A hydraulic motor drives a pipe saw's spindle through this worm and a bronze wheel: module 4, 25 teeth, throated for a right-hand three-start worm of 40 mm pitch diameter at 70 mm centres. Measured from the worm's middle, two taper roller bearings of 25 mm bore stand with their cones' back faces at ±35 mm, need shoulders of 33 mm diameter and are 19.25 mm wide; a sleeve coupling of 25 mm bore, with an 8 × 7 × 28 mm key, covers the shaft from 62 mm outward on one side, where the motor's own shaft begins at 96 mm. The worm goes in through a 50 mm bore, runs in oil at about 440 rpm, and carries 64 N m and 8 kN of thrust, or 89 N m and 11 kN when the saw is pinched; 200 a year.

The wheel fixes the thread form, so my choices are length, surface and shaft. The thread slides on bronze under 8 kN, which calls for a hard, smooth flank: 16MnCr5, turned, case hardened and polished.

The thread is 48 mm over its tips, so it passes the 50 mm bore, and 56 mm long. Its root is 30 mm, below the 33 mm shoulders. The grooves therefore run out through the shoulders, which are 7 mm long at each end, and no undercut is needed.

The two bearing seats are 25.03 mm, tight for the cones, and each is as long as its bearing. On the drive side the shaft goes on at 24.98 mm, so the coupling slides over it, and ends 94 mm from the middle, short of the motor's shaft.

The key seat there is 4 mm deep and leaves a 21 mm core. At 89 N m that core carries 49 MPa in torsion.

The model, in build123d:

```python
"""Cutter worm."""

import math
from dataclasses import dataclass
from build123d import *

PX = (1, 0, 0)
PY = (0, 1, 0)
PZ = (0, 0, 1)
CONE = 0.03
LEAD_IN = 0.5


@dataclass
class Turned:
    """A turned outline. outer, inner: (diameter, up to z) from z = start; grooves outside and recesses inside: (diameter, from z, to z)."""
    outer: list
    inner: list = ()
    grooves: list = ()
    start: float = 0
    edge: float = LEAD_IN
    recesses: list = ()

    @property
    def end(self):
        return self.outer[-1][1]

    @property
    def widest(self):
        return max(d for d, _ in self.outer)

    def corners(self):
        """(r, z) round the half section, every outside corner chamfered."""
        def stairs(steps):
            lows = [self.start, *(z for _, z in steps)]
            return [(d / 2, z) for (d, high), low in zip(steps, lows) for z in (low, high)]
        sharp = stairs(self.outer) + stairs(self.inner or [(0, self.end)])[::-1]
        points = []
        for k, here in enumerate(sharp):
            a, p, b = Vector(sharp[k - 1]), Vector(here), Vector(sharp[(k + 1) % len(sharp)])
            short = min((a - p).length, (b - p).length)
            size = short if short < 1 else min(self.edge, short / 2.5)
            if here[0] > 0 and size > 0.1 and (p - a).cross(b - p).Z > 0:
                points += [p + (a - p).normalized() * size, p + (b - p).normalized() * size]
            else:
                points.append(p)
        return list(dict.fromkeys((round(p.X, 4), round(p.Y, 4)) for p in points))

    def sketch(self):
        with BuildSketch(Plane.XZ) as half:
            Polygon(*self.corners(), align=None)
            for cuts, side in ((self.grooves, Align.MIN), (self.recesses, Align.MAX)):
                for d, low, high in cuts:
                    with Locations((d / 2, low)):
                        Rectangle(self.widest / 2, high - low, align=(side, Align.MIN), mode=Mode.SUBTRACT)
        return half.sketch


@dataclass
class WormSet:
    """A right-hand worm of form ZA to DIN 3975, and its throated wheel; the module is the axial one."""
    # The worm's flanks are polished after hardening, not ground
    module: float
    starts: int
    worm_d: float
    teeth: int
    wheel_d: float
    face: float
    length: float
    backlash: float

    def __post_init__(self):
        self.pitch, self.lead = math.pi * self.module, math.pi * self.module * self.starts
        self.centres = (self.worm_d + self.module * self.teeth) / 2
        self.tip, self.root = self.worm_d + 2 * self.module, self.worm_d - 2.5 * self.module
        self.floor = self.pitch / 2 + self.backlash - 2.5 * self.module * math.tan(math.radians(20))
        self.ratio = self.teeth / self.starts


PIPE_D = 660
PIPE_Z = 800
WHEEL_D, AXLE_DROP = 76, 22
STATIONS = (100, 164, 254)  # axle places each side of the middle, for small, middle and large pipe
AXLE_Y = STATIONS[1]
PIPE_DROP = AXLE_DROP + math.sqrt(((PIPE_D + WHEEL_D) / 2) ** 2 - AXLE_Y ** 2)
FRAME_Z = PIPE_Z + PIPE_DROP
CUTTER = WormSet(4, 3, 40, 25, 111, 32, 56, 0.15)
WORM_BEARING = (25, 52, 19.25)
ARBOR_Z = 90
ARBOR_KEY = (8, 7, 36, ARBOR_Z + 19.5)
ARBOR_KEY_FIT = (5, 0.8)
WORM_BEARING_Y = 35
WORM_END = WORM_BEARING_Y + WORM_BEARING[2]
WORM_SHOULDER = 33  # backs the cones of the 32205 B outside their corners; the thread runs out through it
CUTTER_WORM = Turned([(25 - 0.02, -WORM_END), (25 + CONE, -WORM_BEARING_Y), (WORM_SHOULDER, -CUTTER.length / 2), (CUTTER.tip, CUTTER.length / 2),
                      (WORM_SHOULDER, WORM_BEARING_Y), (25 + CONE, WORM_END)], start=-94)
WORM_KEY = (8, 7, 28, -78)


def seat(origin, z_dir=PZ, x_dir=None):
    """A place: z along z_dir; x along x_dir, or else along X, or along Y where z_dir is along X."""
    return Location(Plane(origin, x_dir or (PY if z_dir[0] else PX), z_dir))


def key_fit(key):
    """The depth of a key's seat and the play over it, to DIN 6885 but on the arbor."""
    return ARBOR_KEY_FIT if key == ARBOR_KEY else ({4: 2.5, 6: 3.5, 7: 4, 8: 5}[key[1]], 0.2)


def key_seat(key, shaft_d, angle=0):
    """The place of a key on a shaft along z: on the floor of its seat, lying along its own x."""
    return Rot(0, 0, angle) * seat((shaft_d / 2 - key_fit(key)[0], 0, key[3]), PX, PZ)


def cut_key_seat(key, shaft_d, angle=0):
    with BuildSketch(Plane(key_seat(key, shaft_d, angle))) as slot:
        SlotOverall(key[2], key[0])
    extrude(slot.sketch, key[1], mode=Mode.SUBTRACT)


def cut_worm_thread(pair, middle):
    """Right-hand grooves, one of them on +x at z = middle."""
    top = pair.tip / 2 + 0.3
    mouth = pair.floor + 2 * (top - pair.root / 2) * math.tan(math.radians(20))
    corners = [(pair.root / 2, 0, -pair.floor / 2), (top, 0, -mouth / 2), (top, 0, mouth / 2), (pair.root / 2, 0, pair.floor / 2)]
    turn = Solid.sweep(Face(Wire.make_polygon(corners)), Wire([Edge.make_helix(pair.lead, pair.lead, pair.worm_d / 2)]), is_frenet=True)
    reach = math.ceil(pair.length / 2 / pair.pitch + 0.5)
    for k in range(-reach - pair.starts, reach + 1):
        add(Pos(0, 0, middle + k * pair.pitch) * turn, mode=Mode.SUBTRACT)


FRAME = Pos(0, 0, FRAME_Z) * Rot(0, 0, 90)
side = lambda x: FRAME * seat((x, 0, 0), PX)
outline = CUTTER_WORM
pair = CUTTER
middle = 0
key = WORM_KEY
key_d = 25

with BuildPart() as worm:
    revolve(outline.sketch(), Axis.Z)
    cut_worm_thread(pair, middle)
    cut_key_seat(key, key_d)

result = worm.part
```
